At the tail of a carbon-framed drone we need a mount for one video antenna and two receiver aerials. Carbon conducts, so hold them clear of it.

Datum: midway between the two tail standoffs, on the upper deck's inner face; x aft, z down in flight. The standoffs are 5.5 mm hexagons at y ±21.5 mm, 35 mm long. The upper deck ends at x 4 mm. Leave part of each standoff bare for a spanner.

The antenna's SMA bulkhead socket has a 1/4-36 thread and an 8 mm hexagon, and must point straight up behind the deck. The aerials come in 3 mm tubes, 80 mm long, and should rise at right angles to each other. Their thin leads can't be threaded through from the end. Propeller discs start at y ±87 mm there.

A crash can push the socket forward with 50 N. No screws, please. 400 a year.

An insulating, flexible part suits both the carbon and the crashes, so I mould this in TPU. It bends under a knock and stretches over the standoffs without screws.

Two sleeves, 9.8 mm across, have hexagonal bores that narrow to 5.3 mm, a 0.2 mm grip. They stop at z 16, so more than half of each standoff stays bare.

A 4.5 mm base joins them and reaches behind the deck. The SMA socket stands at x 11 in a 6.4 mm hole. An 8 mm hexagonal pocket stops it turning and leaves a 2.5 mm panel.

Two ribs carry the aerial sockets at 45 degrees, in a V of 90 degrees. The bores are 2.8 mm and 10.5 mm deep, so they grip the tubes, and a 2 mm slit lets each lead drop in from the side. An 80 mm tube ends near y 74, about 13 mm short of the disc's edge at y 87 and 11 mm from the disc at its nearest point.

Walls have 1 degree of draft. The socket cores strip out through the slits, so the mould needs no slides.

CAD program (build123d, mm):

```python
"""Antenna holder."""

import math
from build123d import *

DRAFT = 1
GRIP = 0.2  # a socket is so much smaller than what it holds
TAIL_POST = (157, 21.5)
STANDOFF_AF = 5.5
SLEEVE_AF, SLEEVE_MOUTH_AF, SLEEVE_GRIP_L = STANDOFF_AF - GRIP, 6.1, 8  # the sleeves stretch over the standoffs
ANTENNA_W, ANTENNA_BASE_T, ANTENNA_SLEEVE_D, ANTENNA_SLEEVE_H = 53, 4.5, 9.8, 16
SOCKET_X, SOCKET_T, SOCKET_L, SOCKET_ANGLE = 9, 6, 12, 45  # two receiver aerials rise in a V, square to each other
SOCKET_D, SOCKET_DEPTH, SOCKET_SLIT = 3 - GRIP, 10.5, 2  # for 3 mm aerial tubes, which stop on a shoulder; the lead drops in through the slit
SMA_X, SMA_HOLE, SMA_HEX, SMA_PANEL_T = 11, 6.4, 8, 2.5  # SMA bulkhead socket, upright in flight: 1/4-36 thread, 8 mm hexagon
ANTENNA_PLAN = [(-5, ANTENNA_W / 2, 5), (SOCKET_X + SOCKET_T / 2, ANTENNA_W / 2, 0), (SOCKET_X + SOCKET_T / 2, 10, 4), (18, 6, 4)]
ON_FLOOR = (Align.CENTER, Align.CENTER, Align.MIN)


def polar(radius, angle):
    return radius * math.cos(math.radians(angle)), radius * math.sin(math.radians(angle))


def both_sides(corners):
    """Corners on the +y side, followed by their mirror images."""
    return [*corners, *((x, -y, r) for x, y, r in reversed(corners) if y)]


def rounded(corners):
    """A face through the corners (x, y, radius)."""
    with BuildSketch() as sketch:
        with BuildLine():
            Polyline([(x, y) for x, y, _ in corners], close=True)
        make_face()
        for x, y, radius in corners:
            if radius:
                fillet(sketch.vertices().sort_by_distance((x, y, 0))[0], radius)
    return sketch.sketch


def sleeve_bore(z0, z1):
    """The hexagonal bore that grips a standoff: a tight waist, and a tapered lead-in from each end."""
    waist = [(z0 + z1 + side * SLEEVE_GRIP_L) / 2 for side in (-1, 1)]
    with BuildPart() as bore:
        for z, across in zip((z0, *waist, z1), (SLEEVE_MOUTH_AF, SLEEVE_AF, SLEEVE_AF, SLEEVE_MOUTH_AF)):
            with BuildSketch(Plane.XY.offset(z)):
                RegularPolygon(across / 2, 6, major_radius=False)
        loft(ruled=True)
    return bore.part


def socket_mouth(side):
    """The mouth of an aerial's socket in the antenna holder; its z points out along the aerial."""
    out, down = polar(1, SOCKET_ANGLE)
    at = (SOCKET_X, side * (ANTENNA_W - ANTENNA_BASE_T * down / out) / 2, ANTENNA_BASE_T / 2)
    return Plane(at, x_dir=(side, 0, 0), z_dir=(0, side * out, -down))


plan, bore = rounded(both_sides(ANTENNA_PLAN)), sleeve_bore(0, ANTENNA_SLEEVE_H)
deck, mouths = Plane.XY.offset(ANTENNA_BASE_T), [socket_mouth(side) for side in (1, -1)]
posts = [(0, side * TAIL_POST[1]) for side in (1, -1)]
mouth_w = ANTENNA_BASE_T / math.cos(math.radians(SOCKET_ANGLE))
rib_l = polar(SOCKET_L, SOCKET_ANGLE)[0] + polar(mouth_w, SOCKET_ANGLE)[1]
with BuildPart() as holder:
    # A rib for each aerial, trimmed to the slope of its socket
    with BuildSketch(deck):
        with Locations((SOCKET_X, 0)), GridLocations(0, ANTENNA_W - rib_l, 1, 2):
            Rectangle(SOCKET_T, rib_l)
    extrude(amount=SOCKET_L, taper=DRAFT)
    with BuildSketch(*mouths):
        with Locations((0, -mouth_w / 2)):
            Rectangle(2 * SOCKET_T, 2 * SOCKET_L, align=(Align.CENTER, Align.MIN))
    extrude(amount=-SOCKET_L, mode=Mode.INTERSECT)
    with BuildSketch(deck):
        add(plan)
    extrude(amount=-ANTENNA_BASE_T, taper=DRAFT)
    with Locations(mouths):
        Box(SOCKET_T + 1, 2 * mouth_w, mouth_w, align=ON_FLOOR, mode=Mode.SUBTRACT)
        CounterSinkHole(SOCKET_D / 2, SOCKET_D / 2 + 0.5, SOCKET_DEPTH, 90)
        Hole(SOCKET_SLIT / 2, SOCKET_L)
        Box(SOCKET_SLIT, mouth_w, SOCKET_L, align=(Align.CENTER, Align.MAX, Align.MAX), mode=Mode.SUBTRACT)
    # The sleeves leave half of each standoff bare, for a spanner
    with BuildSketch(deck):
        with Locations(posts):
            Circle(ANTENNA_SLEEVE_D / 2)
    extrude(amount=ANTENNA_SLEEVE_H - ANTENNA_BASE_T, taper=DRAFT)
    with Locations(posts):
        add(bore, mode=Mode.SUBTRACT)
    with Locations((SMA_X, 0, ANTENNA_BASE_T)):
        Hole(SMA_HOLE / 2)
    with BuildSketch(deck):
        with Locations((SMA_X, 0)):
            RegularPolygon(SMA_HEX / 2, 6, major_radius=False, rotation=30)
    extrude(amount=SMA_PANEL_T - ANTENNA_BASE_T, mode=Mode.SUBTRACT)

result = holder.part
```
